An underwater vehicle needs at least 110 N of lift at its bow, at 150 m depth. Fill the space under the deck; 20 a year. Frame: x forward, y port, z up.

- Side plates at y ±215; top no higher than z 345, lower toward the nose.
- Support: z 240 behind x 424, z 178 ahead of it. M6 threads at (212, ±152) and (555, 0).
- A thruster tunnel crosses below, at x 170. At each side plate its flange, 5 mm thick, rises to z 248 between x 133 and 207, and its top screw boss, 16 mm round and 16 mm long, to z 252.
- Lifting bar, 25 mm, at x 96, z 335: leave room for fingers at its middle.
- Vertical thrusters need an open well, 146 x 276, centred at x 333, y 0.
- Manipulator base: starboard of y -120 ahead of x 429. Its actuator tail, 62 mm round, reaches back to x 395 at y -160, up to z 285; it swings, and its side comes to y -130.4 at x 424. Its cable rises at (518, -112).
- Sonar, centred at y 88: its body begins at x 580, 80 wide, and widens to 160 at x 615, up to z 244. An 86 mm round on top reaches back to x 594, up to z 272. Its plug and cable run back to x 490 at z 208.

Stay behind x 620. It must lift off for service.

Lift at depth calls for rigid closed-cell foam of hydrostatic grade, 200 kg/m³. The shape holds about 16 litres, so 16 x 0.825 x 9.81 = 130 N. At 20 a year it is routed from block and painted with epoxy; a mould would not pay.

The block runs from x 111 to 615 and leaves 0.5 mm at each side plate. It is 99 mm thick over the tunnel area and reaches down to the support at z 178 ahead of x 424, where there is room for more volume.

The starboard bow is cut back to y -113, then to y -82 where the cable rises. Pockets underneath clear the actuator's tail and the sonar with its cable. The tail has 3.4 mm at its pocket's side, y -127; a side at y -130 would leave only 0.4 mm, which routing and paint can use up.

With a flat underside the float would not seat: the tunnel's flanges and top bosses rise 8 and 12 mm above z 240 at both side plates. Each side edge therefore has a pocket underneath from x 130 to 210, from y ±197 outward and up to z 254, which leaves 2 mm over the boss. The two cost 0.3 N of lift. A 20 mm scallop in the rear face lets fingers round the lifting bar.

Foam would creep under a screw head. Each of the three screw holes is therefore bored 9 mm for a bonded metal sleeve, below a 22 mm recess for head and washer.

The part in CadQuery (millimetres):

```python
"""Fore float."""

import cadquery as cq

INSIDE = 215  # middle of the vehicle to a plate's inner face
SHELF_X = (424, 645, 688)
SHELF_TOP = 178
DECK, FLOAT_HALF = 339, 214.5
FORE_X, FORE_UNDER, FORE_SLOPE, FORE_NOSE = (111, 615), 240, 400, (292, 55)
HAND_ROOM = (20, 60, 110)  # scallop beside the lift bar: depth, half its floor, half its mouth
ARM_BAY, CABLE_BAY = (424, -113), (535, -82)  # where each begins, and its inner side
TAIL_POCKET = ((388, 450), (-240, -127), 290)  # for the slew actuator
FORE_WELL = (146, 276)
DECK_SEAT, NOSE_SEAT, DECK_BORE = 324, 262, 22  # floors and width of the screw recesses
SLEEVE = (6.3, 9)  # bonded into the foam, it takes the clamping force of a float's screw
FORE_SCREWS = (212, 152)
NOSE_SCREW = 555
WELL_X = 333
SONAR_AT = (637, 88)
SIDES = (-1, 1)  # starboard, port


def outline(points):
    """A polygon of (x, y) or (x, y, corner radius)."""
    sketch = cq.Sketch().polygon([p[:2] for p in points + points[:1]])
    for x, y, *radius in points:
        if radius:
            sketch = sketch.reset().vertices(cq.NearestToPointSelector((x, y, 0))).fillet(radius[0])
    return sketch.reset()


def block(x, y, z):
    """A box between two values on each axis."""
    return cq.Workplane("XY").box(abs(x[1] - x[0]), abs(y[1] - y[0]), abs(z[1] - z[0])).translate(
        (sum(x) / 2, sum(y) / 2, sum(z) / 2))


def window(x, y, top, radius):
    """A block with round corners, from the shelf up."""
    return block(x, y, (SHELF_TOP, top)).edges("|Z").fillet(radius)


def fore_well():
    return window((WELL_X - FORE_WELL[0] / 2, WELL_X + FORE_WELL[0] / 2), (-FORE_WELL[1] / 2, FORE_WELL[1] / 2),
                  DECK, FORE_WELL[0] / 2 - 1)


def fore_deck():
    return outline([(FORE_X[0], SHELF_TOP), (FORE_X[1], SHELF_TOP), (FORE_X[1], *FORE_NOSE),
                    (FORE_SLOPE, DECK, 500), (FORE_X[0], DECK)])


back, nose = FORE_X
sonar, (deep, floor, mouth) = SONAR_AT[1], HAND_ROOM
plan = outline([(back, -FLOAT_HALF), (ARM_BAY[0], -FLOAT_HALF), (*ARM_BAY, 12), (CABLE_BAY[0] - 35, ARM_BAY[1], 20), (*CABLE_BAY, 25),
                (nose, CABLE_BAY[1], 28), (nose, sonar - 47), (nose - 25, sonar - 47, 10), (nose - 25, sonar + 47, 10), (nose, sonar + 47),
                (nose, FLOAT_HALF), (back, FLOAT_HALF), (back, mouth, 50), (back + deep, floor, 50), (back + deep, -floor, 50), (back, -mouth, 50)])

body = (
    cq.Workplane("XY", origin=(0, 0, SHELF_TOP)).placeSketch(plan).extrude(DECK - SHELF_TOP)
    .intersect(cq.Workplane("XZ").placeSketch(fore_deck()).extrude(INSIDE, both=True))
    .cut(block((back, SHELF_X[0]), (-INSIDE, INSIDE), (SHELF_TOP, FORE_UNDER)))
    .cut(fore_well())
    .cut(window(*TAIL_POCKET, 10))
    .cut(window((574, 640), (sonar - 86, sonar + 86), SHELF_TOP + 72, 10))  # the sonar's tail
    .cut(window((485, 600), (sonar - 16, sonar + 16), SHELF_TOP + 48, 10))  # its cable
)
for s in SIDES:  # over the tunnel's flanges and top bosses
    body = body.cut(window((130, 210), (s * 197, s * 240), 254, 10))

deck = cq.Workplane("XY", origin=(0, 0, DECK))
body = (
    body.copyWorkplane(deck)
    .pushPoints([(FORE_SCREWS[0], s * FORE_SCREWS[1]) for s in SIDES])
    .cboreHole(SLEEVE[1], DECK_BORE, DECK - DECK_SEAT)
)
body = (
    body.copyWorkplane(deck)
    .pushPoints([(NOSE_SCREW, 0)])
    .cboreHole(SLEEVE[1], DECK_BORE, DECK - NOSE_SEAT)
)

result = body
```
